Every robot arm has a window in its foot where power, network and aerial leads plug in, and this piece closes it and carries the sockets. The window is 30 wide and 50 mm high, in a flat land 48 mm wide that reaches 31 mm above the window's centre and further below. From that centre, four M2 threads lie at ±18.5 mm across and ±25 mm up. Two sockets have M12 x 1 threads, with collars of 16 and 14.5 mm; the aerial's has a 1/4-36 UNS thread and an 8.4 mm collar. All three reach up to 10 mm inside. A snagged lead may pull with 100 N. Yearly need: 200.

The sockets screw straight into the panel, so its thickness is set by their threads: 3 mm gives M12 x 1 three full turns, and no nuts have to be held inside the foot. It is cut from 5052 sheet by laser, 44 x 62 mm with 3 mm corners, then drilled, tapped, tumbled and painted with the threads masked.

The sockets have to pass the 30 mm window. I want about 3 mm between the two large collars, so their centres must be 18.4 mm apart. Side by side they would take 18.4 + 12 = 30.4 mm, too much. I set them on a diagonal, power at (-6, -13) and network at (6, 1), with the aerial above at (-4, 17).

Four 2.4 mm holes take the M2 screws. A pull of 100 N straight out is 25 N a screw on average, and up to about 50 N on the one nearest the socket, as the sockets sit off the centre. A sideways pull is worse, as it acts at the end of the power plug's boot, 64 mm out from the panel, and tips the panel over its long edge: 100 x 67 = 6700 N mm, held by two screws 40.5 mm from that edge, is 83 N each. An M2 screw of class 12.9 bears about 2000 N, so that is small even for that size.

CAD program (FreeCAD, mm):

```python
"""Connector panel."""

import FreeCAD as App
import Part
from FreeCAD import Vector

SMA = 6.35  # the aerial socket's thread, 1/4-36 UNS
CLEAR = {2: 2.4, 2.5: 2.9, 3: 3.4, 4: 4.5, 5: 5.5, 6: 6.6, 8: 9, 10: 11}
PANEL, PANEL_T, PANEL_SCREWS = (44, 62), 3, [(i * 18.5, k * 25) for i in (-1, 1) for k in (-1, 1)]
PANEL_PORTS = {"Power socket": (-6, -13, 12), "Ethernet socket": (6, 1, 12), "Aerial socket": (-4, 17, SMA)}  # across, up, thread


def drill(piece, places, d, deep):
    """Holes in the piece, each going down from its place."""
    return piece.cut([Part.makeCylinder(d / 2, deep, place, Vector(0, 0, -1)) for place in places])


part = Part.makeBox(*PANEL, PANEL_T, Vector(-PANEL[0] / 2, -PANEL[1] / 2, 0))
part = part.makeFillet(3, [e for e in part.Edges if e.BoundBox.ZLength > PANEL_T / 2])
part = drill(part, [Vector(x, y, PANEL_T) for x, y in PANEL_SCREWS], CLEAR[2], PANEL_T)
for x, y, thread in PANEL_PORTS.values():
    part = drill(part, [Vector(x, y, PANEL_T)], thread, PANEL_T)

result = part
Part.show(result)
```
